Two flat jumper blades, 0.8 mm thick and 1.9 mm wide, plug into a copper bar from above, and one spring under the bar must press each against its contact wall with 8 N or more, whether one blade is in or both. Measure from the line midway between the blades, at the bar's top face. The contact walls stand 3.1 mm to either side. Inward of each is a window 2.8 mm wide and 1.6 mm deep, from 1.65 mm out to shoulders at 2.64 mm, on which the spring may rest when no blade is in. Above the bar there is 1.1 mm of room, from 1.45 to 3.5 mm out. Below it the housing offers a round seat of 1.6 mm radius, centred 4.05 mm down, a post 1.9 mm wide at its foot and 1.2 mm higher up on the middle line, and 4.5 mm of width. Make 5 million a year.

Since the two walls face each other, a single U can press on both, with its bend in the round seat and its legs either side of the post. I stamp and form it from 0.3 mm stainless 301 strip. The bend has a 1.2 mm inside radius, four times the thickness, which clears the post's foot and leaves 0.1 mm to the seat.

The legs are 3.7 mm long and flare 20 degrees each way before fitting. At the top they turn inward by 60 degrees, and these knees rest on the shoulders at 2.64 mm, which hold each of them 0.12 mm further in than it stands when free. A blade's inner face stands at 2.3 mm, so it meets the sloping end, slides down it and pushes the knee back 0.34 mm. With a flare of 18 degrees the knees would only touch their shoulders. I estimate that two blades would then get about 11 N each, but a single one only 5 to 6 N, because the whole U tilts toward the empty side; that would miss the 8 N by 2 to 3 N. With 20 degrees a single blade holds the U closed by 0.34 + 2 × 0.12 = 0.58 mm instead of 0.34 and gets about 9 N; two blades get about 15 N each. That stresses the bend to about 1150 MPa, so I order the strip with a tensile strength of at least 1500 MPa.

The strip is 4.2 mm wide for force, but the top 2.8 mm of each leg narrows to 2.6 mm to enter the window.

The part in CadQuery (millimetres):

```python
"""Jumper spring. The origin is the centre of its main bend, 4.05 mm below the bar's top face."""

import math

import cadquery as cq

JUMPER_T, SPRING_W, SPRING_R = 0.3, 4.2, 1.2
JUMPER_LEG = 3.7
FLARE = 20  # when free; the bar's shoulders hold each knee 0.12 mm further in
KNEE = 60
TIP_LENGTH, TIP_WIDTH, TIP_END = 2.8, 2.6, 0.4

MIDDLE_R = SPRING_R + JUMPER_T / 2
SIN, COS = math.sin(math.radians(FLARE)), math.cos(math.radians(FLARE))


def on_leg(distance):
    """A point of the right leg's middle line, so far up from the main bend."""
    return MIDDLE_R * COS + distance * SIN, -MIDDLE_R * SIN + distance * COS


def on_knee(angle):
    """A point of the right knee's middle line."""
    a = math.radians(angle)
    return JUMPER_LEG * SIN + MIDDLE_R * math.cos(a), JUMPER_LEG * COS + MIDDLE_R * math.sin(a)


# The wide part ends on the legs, where the narrow tips begin
shoulder = JUMPER_LEG - (TIP_LENGTH - TIP_END - MIDDLE_R * math.radians(KNEE))
x, z = on_leg(shoulder)
bend_x, bend_z = on_leg(0)

spring_line = (
    cq.Workplane("XZ")
    .moveTo(-x, z)
    .lineTo(-bend_x, bend_z)
    .threePointArc((0, -MIDDLE_R), (bend_x, bend_z))
    .lineTo(x, z)
)
spring = (
    cq.Workplane(cq.Plane(origin=(-x, 0, z), xDir=(0, 1, 0), normal=(SIN, 0, -COS)))
    .rect(SPRING_W, JUMPER_T)
    .sweep(spring_line, transition="transformed")
)

tip_line = (
    cq.Workplane("XZ")
    .moveTo(x, z)
    .lineTo(*on_leg(JUMPER_LEG))
    .threePointArc(on_knee(KNEE / 2 - FLARE), on_knee(KNEE - FLARE))
    .polarLine(TIP_END, 90 - FLARE + KNEE)
)
tip = (
    cq.Workplane(cq.Plane(origin=(x, 0, z), xDir=(0, 1, 0), normal=(SIN, 0, COS)))
    .rect(TIP_WIDTH, JUMPER_T)
    .sweep(tip_line, transition="transformed")
)

result = spring.union(tip).union(tip.mirror("YZ"))
```
